- Carries a thermostat's snap spring and moves it as the dial is turned. Datum: dial axis and the tip of the dial's screw at OFF; heights positive forward.
- Dial screw: M3, bears on the front face at (0, 0, 0) and retreats 1.18 forward. This part must follow it without play.
- Switch body: mounting pad facing rearward at height -1.2, y from -35 to -28.2, 14 wide; two 2.2 screws at (±4.6, -31.5).
- An M3 screw passes at (0, -30.3).
- A live rivet head, 3.5 across, stands at (0, -25) with its top at -1.8. Keep 2 mm of air.
- Snap spring: needs knife seats at x = ±4.5, one pair at y = 7, height -4.2, open toward +y; the other at y = -8, height -4.3, open toward -y. It presses the pairs toward each other with 50 N.
- 80 C, damp.
- Needed: 100,000 a year.

The part has to bend at one end and stay rigid at the other. A single strip of hard 301 stainless, 0.5 mm thick, does both without a pivot, so there is no bearing play.

The root is flat, 14 mm wide, and flexes between the pad's edge and the folds at y = -15. It is cranked by 1.2 mm to reach the pad. The crank is bent 7 degrees further than it sits, so the lever presses forward and follows the screw over its whole travel.

From y = -15 on, two sides are folded down into a channel. They take the spring's 50 N edgewise, 25 N each. All four seats are cut in the flat blank with no bend between front and rear, so the die fixes their spacing. Each is a V with an R0.25 root.

An 8 mm window clears the live rivet head by 2.25 mm all round and runs on into a slot for the M3 screw. A progressive die makes it all.

The model, in FreeCAD:

```python
"""Carrier lever. The flat root flexes; the rest is a stiff channel, whose sides carry the snap spring edgewise.
Drawn as it sits at OFF. The free part's crank is bent 7 degrees further, which tips the channel forward."""

from math import radians, sqrt, tan
import FreeCAD as App
import Part
from FreeCAD import Vector

set_d = 3
root_screw_x = 4.6
root_screw_y = -31.5
gap_screw_y = -30.3
lever_z, lever_t, lever_w, lever_root, crank_y, crank_h, crank_angle, crank_bend = 36.5, 0.5, 14, -34.5, -19.5, 1.2, 30, 3
fold_from, fold_h, fold_relief, lever_bend, window_d = -15, 3, 1, 2, 8
seat_x, front_seat, front_drop, rear_seat = 4.5, -8, 0.1, 7  # all four seats are cut in the blank, with no bend between front and rear
seat_h, seat_back, seat_lip, seat_r = 6, 2.5, 0.8, 0.25
fold_to = rear_seat + seat_lip
blade_z = 32.3
contact_y = -25


def knife_seat(y, z, way):
    """The outline of a leg of the lever, with a V whose hollow lies at y, z and opens along way."""
    lip, back, mouth = y + way * seat_lip, y - way * seat_back, seat_lip + seat_r * (sqrt(2) - 1)
    return [(back, -fold_h), (back, -seat_h), (lip, -seat_h), (lip, z - mouth), (lip - way * mouth, z), (lip, z + mouth)][::way]


web_w = 2 * (seat_x - lever_bend) - lever_t


def span(width, y0, y1, top, bottom):
    """A block about x = 0, from y0 to y1."""
    return Part.makeBox(width, y1 - y0, top - bottom, Vector(-width / 2, y0, bottom))


def prism(outline, width):
    """An outline in y and z, extruded to a width about x = 0."""
    points = [Vector(-width / 2, y, z) for y, z in outline]
    return Part.Face(Part.makePolygon(points + points[:1])).extrude(Vector(width, 0, 0))


def channel():
    """The folded sheet, before its sides are cut to shape."""
    def folded(width, top, radius):
        block = span(width, fold_from, fold_to, top, -seat_h)
        edges = [e for e in block.Edges
                 if e.CenterOfMass.z > top - 0.01 and abs(e.CenterOfMass.x) > 0.01]
        return block.makeFillet(radius, edges)

    outside = folded(2 * seat_x + lever_t, 0, lever_bend + lever_t)
    inside = folded(2 * seat_x - lever_t, -lever_t, lever_bend)
    return outside.cut(inside)


def crank():
    """The flat root and the step up to the channel."""
    ramp_y = crank_y + crank_h / tan(radians(crank_angle))
    miter = lever_t / 2 * tan(radians(crank_angle / 2))
    end = fold_from - fold_relief
    low_top, high_top = (crank_y - miter, -crank_h), (ramp_y - miter, 0)
    low_under, high_under = (crank_y + miter, -crank_h - lever_t), (ramp_y + miter, -lever_t)

    def bend(sheet, radius, *corners):
        edges = [e for e in sheet.Edges
                 if any((e.CenterOfMass - Vector(0, y, z)).Length < 0.01 for y, z in corners)]
        return sheet.makeFillet(radius, edges)

    sheet = prism([(lever_root, -crank_h), low_top, high_top, (end, 0),
                   (end, -lever_t), high_under, low_under, (lever_root, -crank_h - lever_t)], lever_w)
    sheet = bend(sheet, crank_bend, low_top, high_under)
    return bend(sheet, crank_bend + lever_t, low_under, high_top)


def root_holes():
    """In the lever's root: a keyhole round the bridge rivet and the gap screw, and two screw holes."""
    window_r, slot_r = window_d / 2, (set_d + 0.8) / 2
    neck_y = contact_y - sqrt(window_r**2 - slot_r**2)
    neck_right, neck_left = Vector(slot_r, neck_y, 0), Vector(-slot_r, neck_y, 0)
    end_right, end_left = Vector(slot_r, gap_screw_y, 0), Vector(-slot_r, gap_screw_y, 0)
    keyhole = Part.Wire([
        Part.Arc(neck_right, Vector(0, contact_y + window_r, 0), neck_left).toShape(),
        Part.LineSegment(neck_left, end_left).toShape(),
        Part.Arc(end_left, Vector(0, gap_screw_y - slot_r, 0), end_right).toShape(),
        Part.LineSegment(end_right, neck_right).toShape(),
    ])
    screws = [Part.makeCylinder(1.2, seat_h, Vector(x, root_screw_y, -seat_h))
              for x in (-root_screw_x, root_screw_x)]
    return [Part.Face(keyhole).extrude(Vector(0, 0, -seat_h))] + screws


def lever_side():
    """In y and z."""
    z = blade_z - lever_z
    side = prism([(fold_from, 0), (fold_from, -fold_h), (front_seat - seat_lip, -fold_h),
                  *knife_seat(front_seat, z - front_drop, -1), *knife_seat(rear_seat, z, 1), (fold_to, 0)],
                 2 * lever_w)
    edges = [e for e in side.Edges
             if abs(e.CenterOfMass.x) < 0.01 and e.CenterOfMass.z < -0.01]
    return side.makeFillet(seat_r, edges)


lever = channel().common(lever_side())
lever = lever.fuse(span(web_w, fold_from - fold_relief, fold_from, 0, -lever_t))
lever = lever.fuse(crank())
for hole in root_holes():
    lever = lever.cut(hole)

result = lever.removeSplitter()
Part.show(result)
```
